For a small outrunner motor, four to a quadcopter, we need the shaft: 2,000 a year.

Heights in mm from the mounting face. Two ball bearings with 2.0 bores sit at z 0.4 to 2.9 and z 5.0 to 7.5; their inner rings are 3.1 across. The rotor's aluminium cap has a 2.0 bore from z 8 to 10. The propeller stands on the cap, with a 1.54 bore, and is driven by its own screws. Below z 0 there is a free hole, 4.8 across and 2.5 deep, open to the side once the motor is unscrewed.

The propeller pulls upward with 5.7 N at up to 36,000 rpm. A pilot must be able to draw rotor and shaft out of the bearings with hand tools. The cap must never come off the shaft in flight. Expect crashes and damp.

One end must slide and the other must never move, so the two get different fits. The shaft is stainless 420, turned soft, then hardened and ground.

In the bearings it measures 1.99 mm and slides by hand. In the cap it measures 2.02 mm, a press fit with a 15° lead-in. A 3 mm collar between z 7.5 and 8 stops the cap and rests on the upper bearing's inner ring. Thrust pulls the cap away from that collar, so the press fit alone holds it. I estimate about 110 N at the loosest fit when warm, still to be tested.

Against lifting, a groove 1.5 mm in diameter takes a clip just below z 0, where it can be pushed in sideways. A 0.5 mm shim bridges the space up to the lower bearing. Thrust puts only 5.7 / 1.77 = 3.2 N/mm² on the groove's core. The 1.5 mm tip reaches 3 mm into the propeller and centres it.

The part in OpenSCAD (millimetres):

```openscad
// Shaft.

$fn = 96;

tube_top = 7.5;
bearing_z = 0.4;
cap_z = 8;
shaft_d = 2;
shaft_tip_d = 1.5;
shaft_end = -1.4;
shaft_step = 9.9;
shaft_top = 13;
shaft_edge = 0.15;
collar_d = 3;
shaft_press = 0.02;
shaft_lead = [0.08, 0.3];  // the cap is pressed over a 15 degree lead-in, down to the collar
journal_play = 0.01;  // the shaft slides through both bearings, so the bell goes in and draws out by hand
journal_d = shaft_d - journal_play;
shim_t = 0.5;
clip_groove = 1.5;
clip_t = 0.4;
clip_play = 0.05;

clip_z = bearing_z - shim_t - clip_t;

journal = journal_d / 2;
seat = (shaft_d + shaft_press) / 2;
tip = shaft_tip_d / 2;
groove = clip_groove / 2;
edge = shaft_edge;
land = clip_z - clip_play;
shoulder = clip_z + clip_t;

profile = [
    [0, shaft_end],
    [journal - edge, shaft_end],
    [journal, shaft_end + edge],
    [journal, land],
    [groove, land],
    [groove, shoulder],
    [journal, shoulder],
    [journal, tube_top],
    [collar_d / 2, tube_top],
    [collar_d / 2, cap_z],
    [seat, cap_z],
    [seat, shaft_step - shaft_lead[1]],
    [seat - shaft_lead[0], shaft_step],
    [tip, shaft_step],
    [tip, shaft_top - edge],
    [tip - edge, shaft_top],
    [0, shaft_top]
];

module shaft() {
    rotate_extrude()
        polygon(profile);
}

shaft();
```
